A drone's landing leg is bolted under a hub plate only 2 mm thick, too weak alone for the leg's moment. This part lies between the leg's socket and the plate, and passes the moment on to an arm hinge further out. Datum: centre of the leg socket, x outward.
- Socket screws: M3 at x = ±15, y = ±13. The socket's flange ends at about x = 21.5.
- Hinge screws: M3 at x = 36.5 and 66.5, y = ±12. The hinge stands on the far side of the plate.
- Worst landing: 130 N upward at the skid, 126 mm outward of the datum.
- The folded arm passes at x = 75, so stay inside 74.
- Both sides must be flat. Mass counts.
- 600 a year.

The moment has to cross from the socket's edge to the first hinge screws, so that stretch gets the full section. It is a flat piece with holes, routed from 4 mm glass-epoxy laminate (G10 or FR4).

It is 35 mm wide and 91.5 mm long, ending at x = 71. From x = 0 to 42 it is solid. Beyond that, at both ends, a 13 mm slot runs out between the two rows of screws, where material would do little. The corners are rounded to 4.5 mm.

The weakest section is across the first hinge screws, where the holes leave 28.6 mm. The moment there is 130 x 89.5 = 11.6 N·m. Carried by this piece alone, that is 11,600 x 6 / (28.6 x 4²) = 152 MPa. The hub plate shares the load, but width for width it has less than an eighth of this piece's stiffness, too little to count on. Glass-epoxy bears about 340 MPa, over twice the stress. Phenolic laminate would save about 5 g a piece, but it bears only about 100 to 150 MPa, so the worst landing could break it. The margin is still unproven in use and needs a drop test. At 2 mm the same sum would give four times the stress.

The part in CadQuery (millimetres):

```python
"""Leg doubler. About the leg's root. It carries the leg's moment into the hinge base, and so into both hub plates"""

import cadquery as cq

M3_CLEAR = 3.2
LEG_X = 103.5
FOOT_L = 41
FOOT_W = 35
FOOT_HOLES = (30, 26)
DOUBLER_T, DOUBLER_EDGE, DOUBLER_GAP, DOUBLER_BRIDGE = 4, 4.5, 13, 42  # glass-epoxy laminate, G10 or FR4; phenolic is too weak at this thickness
PIVOT_R = 187
BASE_SCREW_X = (-17, -47)
BASE_SCREW_Y = 12


def corners(pitch):
    return [(i * pitch[0] / 2, j * pitch[1] / 2) for i in (-1, 1) for j in (-1, 1)]


BASE_SCREWS = [(x, s * BASE_SCREW_Y) for x in BASE_SCREW_X for s in (-1, 1)]

hinge_screws = [(PIVOT_R - LEG_X + x, y) for x, y in BASE_SCREWS]
length = FOOT_L / 2 + max(hinge_screws)[0] + DOUBLER_EDGE
slots = (
    cq.Workplane("XY")
    .pushPoints([(-length / 2, 0), (DOUBLER_BRIDGE + length / 2, 0)])
    .slot2D(length, DOUBLER_GAP)
    .extrude(DOUBLER_T)
)
holes = (
    cq.Workplane("XY")
    .pushPoints(corners(FOOT_HOLES) + hinge_screws)
    .circle(M3_CLEAR / 2)
    .extrude(DOUBLER_T)
)
doubler = (
    cq.Workplane("XY")
    .box(length, FOOT_W, DOUBLER_T, centered=(False, True, False))
    .translate((-FOOT_L / 2, 0, 0))
    .cut(slots)
    .edges("|Z and (<X or >X)")
    .fillet(DOUBLER_EDGE)
    .cut(holes)
)

result = doubler
```
